- One board connects and powers 60 hard disks in a drawer, with two data modules, the fans and the host cables.
- Datum: drawer's centreline x, front face y.
- Disk middles: rows at y 70.5, 204, 315, 426 and 537, six on either side at 28.7 mm pitch. The innermost is at x 56.2 in the first row and 41.85 in the others, to left and right. Each plug is 9.55 mm to the right of the disk's middle and 26.9 mm behind it, and pushes down with about 20 N.
- Module card edges: x -19.2 and 7.8, y 161 and 255, 84 mm long.
- 12 V, 62 A arrives at x -16.7, y 475.
- Fan plugs: x ±75 and ±168 near the rear, and x 0, y 406.8.
- Host cables plug in at the rear, y 651, at x ±50, ±107 and ±136; network cables at ±191.
- Three lamps: x -154.3, -147.1 and -139.9, leads at y 7.
- Tub inside: x ±218, y 2 to 649.
- Vibration should pass poorly from disk to disk.
- 4,000 a year.

All the plugs sit at fixed places, so a single multilayer FR4 board, 426 mm wide and 2 mm thick, holds every socket in register and needs no cables. Copper planes spread the 62 A. It starts at y 11, and only a small tongue runs forward to y 2.5 to carry the lamps.

The six host ports are press-fit cages, which can't be mounted without plated holes that match their pins. So the board is drilled from its circuit layout, where the cage maker's footprint is placed six times, with the mouths at y 651. The program gives that layout the outline, slots, screw holes and lamp holes, but not the cages' pin holes. The cages are 38 mm long, so they start at y 613; the last disk slots end at y 588.4, and no screw hole lies under a cage. The cage must be chosen before the layout is finished, and another make needs its own footprint.

Beside each disk socket but one run two slots, 52 x 1.6 mm. They leave a bridge 11.8 mm wide, held at both ends. Under 20 N it gives 20 x 52³ / (192 x 20,000 x 7.9) = 0.09 mm. It is meant to pass on less vibration than solid board would; that is to be tested. The outermost socket on the right of the first row has a slot on its left only; on its right is the board's edge. Its bridge is 9.7 mm wide and gives 0.09 x 11.8 / 9.7 = 0.11 mm.

Forty-eight screw holes of 3.4 mm spread the support. One stands in each bank of six disks, and three lie along the middle by the module sockets, where the modules are pressed in.

The outline and slots are routed, with 1.5 mm corners. At 645.5 mm the board is longer than the common 610 mm panel, the price of having no joint.

CAD program (CadQuery, mm):

```python
"""Baseboard. A slot on either side leaves each socket on a springy bridge; the outermost on the right of the first row has the board's edge for its right slot"""

import cadquery as cq

T = 1  # thickness of the sheet walls around the board
BACK = 650
SCREW_HOLE = 3.4
PLAY = 0.3
BOARD_T = 2
CHANNEL = 26.5  # half the clear width of the centre channel
PITCH, BAYS, ROW = 28.7, 6, 111
BANK = PITCH * BAYS
REAR_BANK_X = CHANNEL + T + BANK / 2
FRONT_BANK_X = REAR_BANK_X + PITCH / 2
FRONT_DIVIDERS = [15, 15 + ROW]
REAR_DIVIDERS = [148.5 + k * ROW for k in range(5)]
BAY_XS = [(k - (BAYS - 1) / 2) * PITCH for k in range(BAYS)]
DIVIDERS = [(side, x, y) for side in (-1, 1) for x, ys in ((FRONT_BANK_X, FRONT_DIVIDERS), (REAR_BANK_X, REAR_DIVIDERS)) for y in ys]
ROWS = [(side, x, y) for side, x, y in DIVIDERS if y not in (FRONT_DIVIDERS[-1], REAR_DIVIDERS[-1])]
BAY_PLACES = [(side * x + dx, y + ROW / 2) for side, x, y in ROWS for dx in BAY_XS]
INLET_X = FRONT_BANK_X - BANK / 2
OUTER_X = FRONT_BANK_X + BANK / 2
DRIVE_T = 26.1
SAS_X = DRIVE_T / 2 - 3.5
SAS_Y = 26.9
SLOT_PITCH = PITCH / 4
STATUS_COLUMNS = range(-22, -18)
STATUS_XS = [(column + 0.5) * SLOT_PITCH for column in STATUS_COLUMNS[:3]]
LAMP_LEADS, LAMP_HOLE = [(-1.27, 7), (1.27, 7)], 0.9
FOOT_SCREW = 7
CHANNEL_SCREW_YS = (54, 106, 310, 360, 530, 625)
BAY_FOOT_YS = [y + 30 for y in REAR_DIVIDERS[:3]]
SOCKET_SCREWS = [(-1.5, y) for y in (140, 208, 245)]  # back the baseboard where the modules are pressed in
EDGE_SCREW_YS, INLET_SCREW_Y = (50, 200, 370, 540), 24
MODULE_Y = 208
MODULE_END = 160.3
BULKHEAD_Y = MODULE_END + PLAY
COVER_FROM = 443
FAN_Y = 634
FOOT_SCREWS = [(side * x, y) for side in (-1, 1) for x, ys in (
    (CHANNEL + T - FOOT_SCREW, CHANNEL_SCREW_YS), (CHANNEL + FOOT_SCREW, BAY_FOOT_YS), (INLET_X - FOOT_SCREW, [INLET_SCREW_Y])) for y in ys]
BULKHEAD_SCREWS = [(0, MODULE_Y + side * (BULKHEAD_Y + FOOT_SCREW)) for side in (-1, 1)] + [(0, COVER_FROM + T - FOOT_SCREW)]
PLENUM_SCREWS = [(side * x, FAN_Y - T + FOOT_SCREW) for side in (-1, 1) for x in (32.5, 207)]
BANK_SCREWS = [(side * x - PITCH / 2 + 3, y + ROW / 2 - 12) for side, x, y in ROWS] + [(side * 207, y) for side in (-1, 1) for y in EDGE_SCREW_YS] + SOCKET_SCREWS
STANDOFFS = FOOT_SCREWS + BULKHEAD_SCREWS + PLENUM_SCREWS + BANK_SCREWS

outline = [(-OUTER_X + 1, 11), (STATUS_XS[0] - 6, 11), (STATUS_XS[0] - 6, 2.5), (STATUS_XS[2] + 6, 2.5), (STATUS_XS[2] + 6, 11),
           (OUTER_X - 1, 11), (OUTER_X - 1, BACK - 2), (1 - OUTER_X, BACK - 2)]

# The plated holes for the host ports' pins come from the cage maker's footprint, in the circuit layout
board = (
    cq.Workplane("XY")
    .polyline(outline).close()
    .extrude(BOARD_T)
    .edges("|Z").fillet(1.5)
    .faces(">Z").workplane(origin=(0, 0, 0))
    .pushPoints(STANDOFFS)
    .circle(SCREW_HOLE / 2)
    .cutBlind(-BOARD_T)
    .pushPoints([(x + dx, y) for x in STATUS_XS for dx, y in LAMP_LEADS])
    .circle(LAMP_HOLE / 2)
    .cutBlind(-BOARD_T)
    .pushPoints([(x + SAS_X + side * 6.7, y + SAS_Y - 1.5) for x, y in BAY_PLACES for side in (-1, 1)])
    .slot2D(52, 1.6, 90)
    .cutBlind(-BOARD_T)
)

result = board
```
